Where a slide's carriage ends, its steel sealing band has to be laid back onto the covers it came from. Design the piece that presses it down, two per slide, 3,000 a year.

The band is 50 mm wide and 0.1 mm thick. Its underside rests at z 65 outside the carriage and begins to rise 62.5 mm from the carriage's middle, on a 44.3 mm radius that is hollow upward. The presser sits at 56 mm, where the underside stands at z 65.5. Above it, the moulded ABS cover has a socket 3.2 mm wide and 51.5 mm long, with its roof at z 72.5. The band slides past at 250 mm/s and pushes up with an estimated 7 N. Dust gets in here; grease doesn't.

The same section serves across the whole band, so it is cut from an extruded nylon profile. PA6 slides dry on steel and takes the light 7 N load without trouble.

The bar is 3 mm thick, which leaves 0.1 mm for glue on each side of the socket. Its lower edge is a full round of 1.5 mm radius. That lies in the hollow of the band's curve and touches it smoothly in both directions of travel, where a square edge would scrape.

The nose ends at z 65.65, just 0.05 mm above the band's untensioned curve, so any lift is caught at once. From there to the socket's roof the bar is 6.85 mm high.

It is 51 mm long, half a millimetre more than the band at each edge. The top edges have 0.5 mm chamfers to start it into the socket.

CAD program (build123d, mm):

```python
"""Strip presser. x = 0 is its own middle, 56 mm from the carriage's; z is the brief's."""

import math
from build123d import *

LEAD_IN = 0.5
SIDE_TOP = 65
STRIP_T, STRIP_RISE, STRIP_FLAT, STRIP_FOOT = 0.1, 8.8, 24, 62.5  # the wave inside the carriage, from its middle
STRIP_ANGLE = 2 * math.degrees(math.atan(STRIP_RISE / (STRIP_FOOT - STRIP_FLAT)))
STRIP_R = (STRIP_FOOT - STRIP_FLAT) / 2 / math.sin(math.radians(STRIP_ANGLE))
PRESSER_T = 3
PRESSER_L = 51
PRESSER_TOP = 72.5
PRESSER_X, PRESSER_GAP = 56, 0.05  # it meets the strip where that still has 0.5 of air under it
MIN = Align.MIN
MID = Align.CENTER


def presser_section():
    """Its round nose lies in the hollow of the strip's wave."""
    nose = SIDE_TOP + STRIP_R - math.sqrt((STRIP_R - STRIP_T - PRESSER_GAP - PRESSER_T / 2) ** 2 - (STRIP_FOOT - PRESSER_X) ** 2)
    with BuildSketch() as section:
        with Locations((0, nose)):
            Circle(PRESSER_T / 2)
            Rectangle(PRESSER_T, PRESSER_TOP - nose, align=(MID, MIN))
        chamfer(section.vertices().group_by(Axis.Y)[-1], LEAD_IN)
    return section.sketch


section = presser_section()
with BuildPart() as presser:
    extrude(Plane.XZ * section, amount=PRESSER_L / 2, both=True)

result = presser.part
```
